We need a small foot to tie the sides of a control cabinet's sheet cover to the deck of a spray machine, one on the left and one on the right, 400 a year. Take the corner where the cover's inner face meets the deck as zero. The deck's M8 thread is 23.5 mm inward from the cover. In line with it, the cover has a hole for an M6 bolt 31 mm above the deck, put in from outside; once the cover is on, the inside can be reached only by hand, from above until the lid is on and then through a door in its front. The cover, its lid and a full hand-wash tank weigh about 15 kg. On rough ground reckon with 150 N on one foot, in any direction. Air in the cabinet can be damp.

A plain angle does it. I bend it from 3 mm S235, 40 mm wide, with 38 mm on the deck and 45 mm up the cover. It is symmetrical, so the same piece serves left and right.

A sideways push of 150 N at the M6 bolt acts 28 mm above the lower leg: 150 × 28 / (40 × 3² / 6) = 70 MPa in the bend, which S235 takes easily.

The M6 needs a weld nut on the inner face, as a loose one would have to be held by hand deep inside the cover while the bolt is turned from outside. Its flange is 18.5 mm across, which the upright leg covers with about 5 mm to spare at the top. Below it there is nearly 11 mm to the head of the deck bolt, and that head stands clear of the bend. The nut ends 10 mm from the cover, and a 13 mm socket, about 19 mm across, stays 14 mm from it, so the socket fits past the nut. Holes are 9 and 6.6 mm. Laser-cut, bent and powder coated.

The model, in FreeCAD:

```python
"""Cabinet foot, drawn for the left side.

y points out to the cover and z up. The corner that the brief takes as zero lies at y = 293.5, z = 375.
"""

import math
import FreeCAD as App
import Part
from FreeCAD import Vector

PANEL_T = 3  # this foot's sheet
COVER_T = 1.5
DECK_Z = 375
CABINET_Y = 295
CABINET_FOOT = (622, 406)
CLEAR = {3: 3.4, 4: 4.5, 5: 5.5, 6: 6.6, 8: 9, 10: 11, 16: 17}
PY = Vector(0, 1, 0)
PZ = Vector(0, 0, 1)


def hole(point, way, d, reach=12):
    """Cylinder through what lies within reach of the point."""
    return Part.makeCylinder(d / 2, 2 * reach, point - way * reach, way)


def folded(x, back, corner, top, t):
    """The section of a sheet bent up at its outer corner, with t as the inside radius."""
    y, z = corner
    cy, cz = y - 2 * t, z + 2 * t  # centre of the bend
    k = math.sqrt(0.5)

    def line(a, b):
        return Part.makeLine(Vector(x, *a), Vector(x, *b))

    def bend(r):
        return Part.Arc(Vector(x, cy, cz - r), Vector(x, cy + r * k, cz - r * k), Vector(x, cy + r, cz)).toShape()

    edges = [
        line((back, z), (cy, z)),
        bend(2 * t),
        line((y, cz), (y, top)),
        line((y, top), (y - t, top)),
        line((y - t, top), (y - t, cz)),
        bend(t),
        line((cy, z + t), (back, z + t)),
        line((back, z + t), (back, z)),
    ]
    return Part.Face(Part.Wire(edges))


CABINET_INSIDE = CABINET_Y - COVER_T

foot = folded(-20, CABINET_INSIDE - 38, (CABINET_INSIDE, DECK_Z), CABINET_FOOT[1] + 14, PANEL_T).extrude(Vector(40, 0, 0))
foot = foot.cut(hole(Vector(0, CABINET_INSIDE, CABINET_FOOT[1]), PY, CLEAR[6]))
foot = foot.cut(hole(Vector(0, CABINET_Y - 25, DECK_Z), PZ, CLEAR[8]))

result = foot
Part.show(result)
```
